Rain drips past a drone's outer cover, so its power board (51.8 V, up to 420 A), controller and radio need a sealed hood. Datum: deck top at the board's centre; x right, y forward, z up, mm.

- Contents: x ±96, y ±46, z to 82.
- Deck gasket: 3 thick, 6.5 wide, 216.5 x 113.5 outside, centred at y -1.5; to be squeezed by about a third.
- Foam lead seals, 5 thick, stand on it. At x ±104.25: 82 wide, top z 43. At y -54.25: 104 wide, top z 37. Each narrows by 4 upward and wants 1.5 squeeze at its edges.
- Deck holes at (±113.5, ±43.5) for M4 x 10 screws from below; deck 2 thick.
- Roof: an 8 mm hole for a 14 mm vent patch.
- Room: x ±122, y -60 to 56, z 110. Into it reach M6 bolt ends with their nuts at x ±115, z 8.5, to y -50; grommets 31 across at x ±36, z 25, to y -58; and upright cover posts, up to 11 across, at (±124, -39).
- IP54, -20 to 60 °C; 150 a year.

A box over this much current should not feed a fire, so I choose flame-retardant PC-ABS. Moulding gives the tapered notches and screw bosses in one shot.

The walls are 2 mm with 3° of draft. The roof's outside is at 87 mm, which leaves 3 mm above the contents. The notches for the lead seals open at the foot, so the mould needs no slides. Each is 1.5 mm smaller than its seal at the sides and top.

Four ears stand outside the gasket. They reach the deck, while the wall ends 1.9 mm above it. The screws therefore pull the ears down hard and the gasket keeps a set squeeze of 1.1 mm. Each ear is 9.6 mm across and takes a brass M4 insert in a 5.6 mm hole, with 2 mm of wall round it. A thin rib ties it to the hood.

The vent hole lies in the roof, 40 mm left of the centre.

CAD program (FreeCAD, mm):

```python
"""Avionics hood. Stands on its four ears, which leave the gasket squeezed by a third.

Drawn in the drone's coordinates, with z up from the floor that the drone stands on: the brief's datum lies at (0, 378, 455)."""

import math
import FreeCAD as App
import Part
from FreeCAD import Vector

ARM_Z = 480
CLEAR = {3: 3.4, 4: 4.5, 5: 5.5, 6: 6.6, 8: 9}
BEAM_H = 50
BEAM_BOTTOM = ARM_Z - BEAM_H / 2
COVER_DRAFT = 3
DRAFT = 1
GASKET_W = 6.5
GASKET_T = 3
GASKET_SQUEEZE = 1.1
NOSE_FOOT = BEAM_BOTTOM + GASKET_T - GASKET_SQUEEZE
INSERT_D = 5.6
INSERT_L = 8
PDB_Y = 378
HOOD_W, HOOD_Y, HOOD_TOP, HOOD_WALL, HOOD_R, HOOD_EDGE = 212, (322, 431), 542, 2, 9, 3.2
EAR_OUT, EAR_Y, EAR_D, EAR_H, EAR_RIB = 7.5, 43.5, 9.6, 9, 1.6  # four ears stand outside its gasket, beside the side seals
BREATHER_AT = (-40, PDB_Y, HOOD_TOP)
BREATHER_HOLE = 8
ENTRY_T = 5
ENTRY_TAPER = 2
ENTRY_SQUEEZE = 1.5
SIDE_ENTRY = (82, 498)
REAR_ENTRY = (104, 492)
UP = Vector(0, 0, 1)


def both_sides(half):
    """The outline whose right half these points are, anticlockwise."""
    return [*half, *((-x, y) for x, y in reversed(half))]


HOOD_SCREWS = both_sides([(HOOD_W / 2 + EAR_OUT, PDB_Y + side * EAR_Y) for side in (-1, 1)])


def hood_plan(inset, z):
    x = HOOD_W / 2 - HOOD_R
    front, back = HOOD_Y[0] + HOOD_R, HOOD_Y[1] - HOOD_R
    corners = [(x, back, 0), (-x, back, 90), (-x, front, 180), (x, front, 270)]
    arcs = [Part.makeCircle(HOOD_R - inset, Vector(cx, cy, z), UP, angle, angle + 90) for cx, cy, angle in corners]
    edges = []
    for arc, following in zip(arcs, arcs[1:] + arcs[:1]):
        edges += [arc, Part.makeLine(arc.valueAt(arc.LastParameter), following.valueAt(following.FirstParameter))]
    return Part.Wire(edges)


def entry_notch(size, less):
    """The notch for a seal, less its squeeze, across the y axis; z is the height above the floor."""
    width, top = size
    points = both_sides([(width / 2 - less, BEAM_BOTTOM), (width / 2 - ENTRY_TAPER - less, top - less)])
    wire = Part.makePolygon([Vector(x, -ENTRY_T / 2, z) for x, z in [*points, points[0]]])
    notch = Part.Face(wire).extrude(Vector(0, ENTRY_T, 0))
    corners = [e for e in notch.Edges if abs(e.Length - ENTRY_T) < 0.01 and e.CenterOfMass.z > NOSE_FOOT]
    return notch.makeFillet(4, corners)


ENTRY_IN = (GASKET_W + HOOD_WALL - ENTRY_T) / 2  # a seal stands at the gasket's inner edge, as the wall leans in
SIDE_ENTRIES = [App.Placement(Vector(side * (HOOD_W / 2 - ENTRY_IN), PDB_Y, 0), App.Rotation(UP, 90)) for side in (1, -1)]
REAR_ENTRY_AT = App.Placement(Vector(0, HOOD_Y[0] + ENTRY_IN, 0), App.Rotation())


def hood_body(inset=0):
    """The hood's outside, or with inset the room in it."""
    top = HOOD_TOP - inset
    lean = (top - NOSE_FOOT) * math.tan(math.radians(COVER_DRAFT))
    body = Part.makeLoft([hood_plan(inset, NOSE_FOOT), hood_plan(inset + lean, top)], True, True)
    return body.makeFillet(HOOD_EDGE - inset, [e for e in body.Edges if e.BoundBox.ZMin > top - 0.1])


def ear_rib(x, y):
    height = EAR_H - 1
    middle = x - math.copysign(EAR_OUT / 2 + 1, x)
    sections = []
    for z in (0, height):
        lean = z * math.tan(math.radians(DRAFT))
        dx, dy = EAR_OUT / 2 - lean, (EAR_RIB + 0.3) / 2 - lean
        corners = [(-dx, -dy), (dx, -dy), (dx, dy), (-dx, dy), (-dx, -dy)]
        sections.append(Part.makePolygon([Vector(middle + u, y + v, NOSE_FOOT + z) for u, v in corners]))
    return Part.makeLoft(sections, True, True)


def hood_outside():
    ears = []
    for x, y in HOOD_SCREWS:
        ears.append(Part.makeCone(EAR_D / 2, EAR_D / 2 - EAR_H * math.tan(math.radians(DRAFT)), EAR_H, Vector(x, y, NOSE_FOOT)))
        ears.append(ear_rib(x, y))
    return hood_body().multiFuse(ears).removeSplitter()


box = hood_outside().cut(hood_body(HOOD_WALL))
for place, size in (*((place, SIDE_ENTRY) for place in SIDE_ENTRIES), (REAR_ENTRY_AT, REAR_ENTRY)):
    box = box.cut(entry_notch(size, ENTRY_SQUEEZE).transformed(place.toMatrix()))
for x, y in HOOD_SCREWS:
    foot = Vector(x, y, BEAM_BOTTOM)
    box = box.fuse(Part.makeCylinder(EAR_D / 2, NOSE_FOOT - BEAM_BOTTOM, foot))
    box = box.cut(Part.makeCone(INSERT_D / 2, INSERT_D / 2 - 0.05, INSERT_L, foot))
    box = box.cut(Part.makeCylinder(CLEAR[4] / 2, EAR_H + GASKET_T, foot))
box = box.cut(Part.makeCylinder(BREATHER_HOLE / 2, HOOD_WALL, Vector(*BREATHER_AT), Vector(0, 0, -1)))

result = box.removeSplitter()
Part.show(result)
```
